A portable fire monitor needs a permanent plate for its ratings and serial number, readable after years of wet hoses, foam and paint cleaner. It sits centred on a flat, painted pad, 78 × 166 mm with corners of 4 mm radius, on top of a cast pressure body that must not be drilled there. It carries no load but knocks and scrapes, sees −10 to 50 °C outdoors, and 150 are needed a year.

The marking has to outlast the paint around it, so the plate is 304 stainless, which needs no coating. Sheet 1 mm thick lies flat on the pad and stands up little for hoses to catch.

I make it 54 × 142 mm. That leaves 12 mm of pad all round, so no edge overhangs and the glue line stays on the flat. The corners have a 2 mm radius.

There are no holes: the pressure wall below may not be drilled, so the plate is glued over its whole back. It is laser-cut, which needs no tool, and tumbled to take the burr off edges that hands will touch.

A blank plate would tell the crew nothing, and printed ink would go with the scrapes and the paint cleaner. So the ratings (80 L/s at 1.0 MPa, 24 V) and the serial number are laser-engraved in its face, 0.1 mm deep and in characters 6 mm high. Three lines with gaps of 6 mm take 30 of the plate's 54 mm. The engraving is done after tumbling, which would dull it, and before the plate is glued on. The serial number differs on each plate, so the marking is kept in the laser's file, and the program draws the sheet that goes under the laser.

CAD program (CadQuery, mm):

```python
"""Rating plate."""

import cadquery as cq

PLATE_T = 1  # ratings and serial number are laser-engraved 0.1 deep in the top face, from the laser's own file

result = (
    cq.Workplane("XY")
    .rect(54, 142)
    .extrude(PLATE_T)
    .edges("|Z")
    .fillet(2)
)
```
